- Keeps grinding coolant off the slide that feeds the work. Ten a year.
- Datum: bed surface under the wheel's axis, at the rod's tip; x right, y rear, z up.
- Wheel hood ends at y 40, but for a stud end at x −55, z 40 that reaches y 41; the collet, when open, begins at y 46.5.
- The 8 mm rod passes through at z 125 and travels from x −168 to −88.
- A catch pan, rim z 27, covers y −35 to 47 right of x −195 and slides out forward. Coolant must drip into it.
- Loading at x −164, a gripper 38 mm wide reaches y 42, its body down to z 163.
- The moving workhead, top z 169, also needs cover from x −125 to the wheel housing, as far as a guard at y 198.
- M5 threads in the bed: x −280 and −215, y 27. M4 in the housing's top, z 171: x −20, y 90 and 146.

Only 5.5 mm separates the hood's stud end and the collet, so the wall is a single 1.5 mm sheet at y 41.5 to 43. That is just 0.5 mm from the stud and 3.5 mm from the collet. The screw holes give 0.5 mm of play, so push the wall to the rear before tightening. It is S235, laser-cut, folded and painted.

Two bends make it stand. At the left a foot folds forward onto the bed, beside the pan. At the right the top folds back into a roof at z 171, 2 mm above the workhead. The roof ends 1 mm before the guard, and a tab on it is screwed to the wheel housing.

- **Lower edge:** z 28, just above the pan's rim, so that the wall drips into the pan and the pan still slides out.
- **Top edge:** z 159 where the gripper comes down, 4 mm under its body. Further left it steps down to z 78.
- **Slot:** 96 × 14 mm, which leaves 3 mm above and below the rod and 4 mm at each end of its travel.

CAD program (OpenSCAD, mm):

```openscad
// Spray wall. Stands between the cut and the infeed, and drips into the pan. Only the rod passes it; its roof covers the slide between workhead and wheel head.
// The brief's datum lies at x 45, y 905, z 925 here; the axes point the same way.

$fn = 96;
eps = 0.01;

SHEET = 1.5;
BRIDGE_TOP = 925;
U_RANGE = [-25, 55];
ROD_D = 8;
ROD_TIP = [6, 20];
ROD_GRIP = 30;
PICK_Y = 775;
REACH = 160;
WHEEL_X = 45;
WHEEL_Z = 1050;
WHEEL_D = 180;
WHEEL_Y = PICK_Y + REACH - ROD_GRIP;
U_SIZE = -20;
WORK_X = WHEEL_X - (WHEEL_D + ROD_TIP[0]) / 2 + U_SIZE;
HOOD_LOW = -97;
S_GUARD_Y = 1103;
CATCH = [300, 82, 27];
SPRAY_Y = 946.5;
SPRAY_X = [-250, -180, -80, 8];
SPRAY_TOPS = [1003, 1084, 1096];
SPRAY_FOOT = [[-235, 932], [-170, 932]];
SPRAY_ROOF_BOLTS = [[-20, 90], [-20, 146]];  // on the wheel housing
SPRAY_ROOF_HOLES = [for (p = SPRAY_ROOF_BOLTS) [WHEEL_X, WHEEL_Y] + p];

left = SPRAY_X[0];
eave = SPRAY_X[2];
right = SPRAY_X[3];
roof = SPRAY_TOPS[2];
low = WHEEL_Z + HOOD_LOW;

// Extrudes a (y, z) outline from x = a to x = b.
module prism_x(a, b) {
    translate([a, 0, 0]) rotate([90, 0, 90]) linear_extrude(b - a) children();
}

// Extrudes an (x, z) outline from y = a to y = b.
module prism_y(a, b) {
    translate([0, b, 0]) rotate([90, 0, 0]) linear_extrude(b - a) children();
}

module rounded(u, v, r) {
    translate([u[0], v[0]])
        offset(r) offset(delta = -r) square([u[1] - u[0], v[1] - v[0]]);
}

function bend(r, from, to) = [
    for (i = [0:24])
        let (a = from + (to - from) * i / 24)
        [2 * SHEET + r * cos(a), 2 * SHEET + r * sin(a)]
];

// Sheet with legs a and b from its outer corner, bent with an inner radius of one thickness.
module folded(a, b) {
    polygon(concat(
        bend(2 * SHEET, 180, 270),
        [[a, 0], [a, SHEET]],
        bend(SHEET, 270, 180),
        [[SHEET, b], [0, b]]
    ));
}

// Part of the wall from x to the eave, with a rounded top corner.
module panel(x, top, r = 5) {
    w = eave + eps - x;
    prism_y(SPRAY_Y, SPRAY_Y + SHEET)
        hull() {
            translate([x, low]) square([w, top - low - r]);
            translate([x + r, low]) square([w - r, top - low]);
            translate([x + r, top - r]) circle(r);
        }
}

module holes(d, z, at) {
    for (p = at)
        translate([p[0], p[1], z - eps]) cylinder(d = d, h = SHEET + 2 * eps);
}

difference() {
    union() {
        // Wall and roof
        prism_x(eave, right)
            translate([SPRAY_Y, roof + SHEET]) mirror([0, 1])
                folded(S_GUARD_Y - 1 - SPRAY_Y, roof + SHEET - low);

        for (i = [0, 1])
            panel(SPRAY_X[i], SPRAY_TOPS[i]);

        // Foot
        prism_x(left, -CATCH[0] / 2 - 3)
            translate([SPRAY_Y + SHEET, BRIDGE_TOP]) mirror([1, 0])
                folded(24 + SHEET, low + eps - BRIDGE_TOP);

        // Roof tab
        translate([0, 0, roof])
            linear_extrude(SHEET)
                rounded([0, SPRAY_ROOF_HOLES[0][0] + 8],
                        [SPRAY_ROOF_HOLES[0][1] - 12, SPRAY_ROOF_HOLES[1][1] + 12], 4);
    }

    // Slot for the rod
    prism_y(SPRAY_Y - eps, SPRAY_Y + SHEET + eps)
        rounded([WORK_X - U_RANGE[1] - 8, WORK_X - U_RANGE[0] + 8],
                [WHEEL_Z - (ROD_D + 6) / 2, WHEEL_Z + (ROD_D + 6) / 2], 5);

    holes(6, BRIDGE_TOP, SPRAY_FOOT);
    holes(5, roof, SPRAY_ROOF_HOLES);
}
```
